A wheeled robot's rocking suspension arm needs a fixed stop above its tail, two per robot and 40 a year. The stop hangs from a plate whose underside is 197 mm above the floor, held by an M6 screw from above, and carries at its lower end a bought rubber buffer, 20 mm in diameter and 20 mm tall, with an M6 × 10 stud. The arm's flat top lies 107 mm above the floor at rest, 74 mm behind its pivot; it must meet the rubber after turning 3.5 degrees, and then pushes up with about 400 N.

At 3.5 degrees the arm's top rises about 5 mm under the buffer's edge. That leaves 197 − 107 − 20 − 5 = 65 mm for the post.

I make it from 14 mm bright aluminium bar, cut to length, chamfered 0.5 mm and tapped M6 at both ends. The bar's surface needs no further turning. The section round a 6 mm thread is 126 mm², so 400 N gives only about 3 MPa. The diameter is there to give the threads a wall of 4 mm and the plate a seat.

Each thread is 17 mm deep. This takes the buffer's whole 10 mm stud and still leaves 31 mm of solid bar between the two holes. Both ends are the same, so the post can't be fitted the wrong way up.

The part in CadQuery (millimetres):

```python
"""Stop post."""

import cadquery as cq

PILLAR_D = 14
TAP_DEEP = 17
STOP_POST_L = 65

length = STOP_POST_L

bar = (
    cq.Workplane("XY")
    .circle(PILLAR_D / 2)
    .extrude(length)
    .edges("%CIRCLE")
    .chamfer(0.5)
    .faces(">Z")
    .workplane(origin=(0, 0, length))
    .hole(6, TAP_DEEP)
    .faces("<Z")
    .workplane(origin=(0, 0, 0))
    .hole(6, TAP_DEEP)
)

result = bar
```
